Design the fixed half of the hinge that lets a drone's arm fold down by 90°. There are four per aircraft, 80 a year, and one shape should serve all corners.

Datum: the pivot axis, with "out" along the arm.
- It stands between two frame plates, 16 mm below and 18 mm above the axis. The lower one has a slot for the hub and the folding arm, 22.2 mm wide and open outward from 14 mm behind the axis.
- The arm's knuckle is 20 mm wide with a 1 mm bush flange on each side. Its hub has a 17 mm radius and a flat top 11 mm above the axis when spread.
- The pivot is a shoulder bolt, 5 mm across and 35 mm long in the shoulder.
- A lock with an M10x1 stud enters from one side, 12 mm behind the axis; the side changes from corner to corner.
- Three motor leads, with plugs 4.2 mm thick, pass over the hub from behind, in a channel in the knuckle 10.4 mm wide, with its floor 5.5 mm above the axis.

A landing pushes the arm up with 25 N m; the clevis must stop it there and again when folded. Rain gets in.

The stop decides the shape. A bridge joins the cheeks from 11 to 17 mm out and from 11 to 18 mm up. Its underside stops the spread arm and its back the folded one. At a mean lever of 14 mm, 25 N m gives 1,790 N, or 21 MPa shear in its two 6 x 7 mm ends.

The cheeks are 6.4 mm thick and 22.2 mm apart, which leaves the bush flanges 0.2 mm of play and fills the bolt's 35 mm. A web at the back ties them but ends 3 mm above the axis, so the leads pass over it.

It is milled from 6061 from top and bottom, with the pivot hole and lock thread cut through both cheeks in line. Since both are tapped, the lock fits either side. Four M3 threads in each end take the plates' screws. Five 7 mm holes in each cheek save weight.

The model, in build123d:

```python
"""Clevis."""

from build123d import *

PIVOT_Z = 323
CORE_M3 = 2.5
LEAD_IN = 0.4
DECK_GAP = 34  # between the centre plates
LOWER_TOP = 307
UPPER_Z = LOWER_TOP + DECK_GAP
CLEVIS_BACK, CLEVIS_FRONT, CLEVIS_WIDTH, CLEVIS_GAP = -27, 17, 35, 22.2
CLEVIS_LOW, CLEVIS_HIGH = LOWER_TOP - PIVOT_Z, UPPER_Z - PIVOT_Z
CLEVIS_CORNER, POCKET_CORNER, RELIEF_D = 3, 5.2, 6
WEB_FRONT, WEB_TOP = -20, 3
CLEVIS_SCREWS = [(u, v) for u in (-23, 12.5) for v in (-14.3, 14.3)]
CLEVIS_THREAD = 7.5
CHEEK_HOLE, CHEEK_HOLES = 7, [(-12, 11.5), (-3, 11.5), (-12, -10.5), (-3, -10.5), (5.5, -10.5)]  # to save weight
STOP = 11  # the bridge's underside and its back, from the pivot
PIVOT_D = 5
KNUCKLE_WIDTH = 20
LOCK_RADIUS = 12
BARREL_THREAD = 10
DOWN = (Align.CENTER, Align.CENTER, Align.MAX)
FLIP = Rot(180, 0, 0)


def tapped_m3(depth):
    """A blind M3 hole under each place in hand, drilled four pitches deeper."""
    Cylinder(1.5, depth, align=DOWN, mode=Mode.SUBTRACT)
    Cylinder(CORE_M3 / 2, depth + 2, align=DOWN, mode=Mode.SUBTRACT)


def lead_in(d):
    """A chamfer at the mouth of a hole that runs down from each place in hand."""
    Cone(d / 2 - LEAD_IN, d / 2 + LEAD_IN, 2 * LEAD_IN, align=DOWN, mode=Mode.SUBTRACT)


def both_faces(places, width):
    """Frames at (u, w) on the two faces that lie width apart across y, z outward."""
    return [Pos(u, s * width / 2, w) * Rot(-90 * s, 0, 0) for u, w in places for s in (1, -1)]


def clevis_plan():
    with BuildSketch() as plan:
        with Locations(((CLEVIS_BACK + CLEVIS_FRONT) / 2, 0)):
            RectangleRounded(CLEVIS_FRONT - CLEVIS_BACK, CLEVIS_WIDTH, CLEVIS_CORNER)
    return plan.sketch


def clevis_pocket():
    """The knuckle's room, open to the front and below."""
    with BuildSketch() as pocket:
        with Locations((WEB_FRONT, 0)):
            RectangleRounded(CLEVIS_FRONT - WEB_FRONT + 2 * POCKET_CORNER + 2, CLEVIS_GAP, POCKET_CORNER, align=(Align.MIN, Align.CENTER))
    return pocket.sketch


def clevis_window():
    """The wires' way, open to the back and above, with reliefs beside the bridge."""
    with BuildSketch() as window:
        with Locations((STOP - RELIEF_D / 2, 0)):
            Rectangle(STOP - CLEVIS_BACK + RELIEF_D, CLEVIS_GAP, align=(Align.MAX, Align.CENTER))
            SlotCenterToCenter(KNUCKLE_WIDTH + 0.2, RELIEF_D, rotation=90)
    return window.sketch


with BuildPart() as clevis:
    with BuildSketch(Plane.XY.offset(CLEVIS_LOW)):
        add(clevis_plan())
    extrude(amount=DECK_GAP)
    with BuildSketch(Plane.XY.offset(STOP)):
        add(clevis_pocket())
    extrude(amount=-DECK_GAP, mode=Mode.SUBTRACT)
    with BuildSketch(Plane.XY.offset(WEB_TOP)):
        add(clevis_window())
    extrude(amount=DECK_GAP, mode=Mode.SUBTRACT)
    with BuildSketch(Plane.XZ):
        Circle(PIVOT_D / 2)
        with Locations((-LOCK_RADIUS, 0)):  # tapped in both cheeks: the lock fits either side
            Circle(BARREL_THREAD / 2)
        with Locations(*CHEEK_HOLES):
            Circle(CHEEK_HOLE / 2)
    extrude(amount=CLEVIS_WIDTH, both=True, mode=Mode.SUBTRACT)
    with Locations(*both_faces([(0, 0)], CLEVIS_WIDTH)):
        lead_in(PIVOT_D)
    with Locations(*[place for u, v in CLEVIS_SCREWS for place in (Pos(u, v, CLEVIS_HIGH), Pos(u, v, CLEVIS_LOW) * FLIP)]):
        tapped_m3(CLEVIS_THREAD)

result = clevis.part
```
